Staff walk between the rollers of a conveyor deck. This walkway strip also holds a photocell that looks up at the load. Quantity: 40 a year.

Datum is the deck's middle, on top of the support tabs; x runs along the strip. Tabs with M6 threads lie at x -558, 558 and 1232, and the longest clear span between tabs is 1076. A neighbouring plate begins at x -584 and a beam at x 1264. The rollers on both sides are 133 in diameter; their axes lie 150.8 to each side and 44.5 below the datum. Their tops are the load's plane, 22 above it, and the strip with its screws and sensor must stay at least 12 below that plane.

The gap to a turning roller may be 5 mm at most. The photocell is M18, at x 0, and its head stands 4 above the strip. Allow for one person, 1 kN, at mid-span. The hall is damp at times.

The difficulty is the nip, where a turning roller can draw a finger down beside the strip. I fold both edges down and back under the strip at 60°, as 30 mm lips, so that a rounded bend and not a cut edge faces each roller. With the strip 182 wide over its bends, the gap is 4.4 mm at its narrowest.

The lips also stiffen the strip over its 1076 mm span.

It is 4 mm thick, so its top lies 18 below the load's plane; the photocell's head still stays 14 below. It runs from x -580 to 1260, 4 mm short of each neighbour. Three 6.6 mm holes meet the tabs, and an 18.5 mm hole takes the sensor.

Laser-cut galvanised sheet with two folds needs no further coating against rust, though its bare cut edges may rust a little.

Bare zinc is smooth, and slippery underfoot when the hall is damp, so self-adhesive anti-slip tape runs along the whole top, stuck on after the sheet is folded and degreased. It is 150 mm wide, to lie on the 166 mm of flat between the bends, and about 1 mm thick, so it lies 17 below the load's plane. It is cut out round the screws and the photocell, whose heads bear on the steel. The tape wears, and must be renewed when its grit has gone.

The part in OpenSCAD (millimetres):

```openscad
// Short sensor infill.

$fn = 96;

TAB_SCREW_X = 1232;
INFILL_W = 194;
INFILL_T = 4;
INFILL_LIP = 30;
INFILL_END = 1260;
SHORT_INFILL_END = 580;
INNER_SCREW_X = 558;
CLEAR_6 = 6.6;
PHOTOCELL_D = 18.5;
LIP_ANGLE = 60;
eps = 0.01;

function polar(r, degrees) = [r * cos(degrees), r * sin(degrees)];
function reversed(points) = [for (i = [len(points) - 1 : -1 : 0]) points[i]];
function mirrored(points) = [for (p = points) [-p[0], p[1]]];

// One face of the right lip and its bend, from the lip's end to the deck.
function lip_face(r) =
    let (
        outer_r = 2 * INFILL_T,
        setback = outer_r / tan(LIP_ANGLE / 2),
        centre = [INFILL_W / 2 - setback, INFILL_T - outer_r],
        start = LIP_ANGLE - 90,
        steps = 32
    )
    concat(
        [centre + polar(r, start) - polar(INFILL_LIP - setback, LIP_ANGLE)],
        [for (i = [0 : steps]) centre + polar(r, start + (90 - start) * i / steps)]
    );

// The section of the sheet, bent with the inside radius INFILL_T.
module folded() {
    outside = lip_face(2 * INFILL_T);
    inside = lip_face(INFILL_T);
    polygon(concat(
        outside,
        reversed(mirrored(outside)),
        mirrored(inside),
        reversed(inside)
    ));
}

module hole(d, x) {
    translate([x, 0, -eps])
        cylinder(d = d, h = INFILL_T + 2 * eps);
}

// A walkway between two rollers, its lips folded back 4 off them. Origin: on its underside, at the deck's middle.
module infill(left, photocell) {
    difference() {
        translate([-left, 0, 0])
            rotate([90, 0, 90])
                linear_extrude(left + INFILL_END)
                    folded();
        for (x = [-TAB_SCREW_X, -INNER_SCREW_X, INNER_SCREW_X, TAB_SCREW_X])
            if (x > -left)
                hole(CLEAR_6, x);
        if (photocell)
            hole(PHOTOCELL_D, 0);
    }
}

infill(SHORT_INFILL_END, true);  // anti-slip tape, 150 wide and 1 thick, is stuck along its top
```
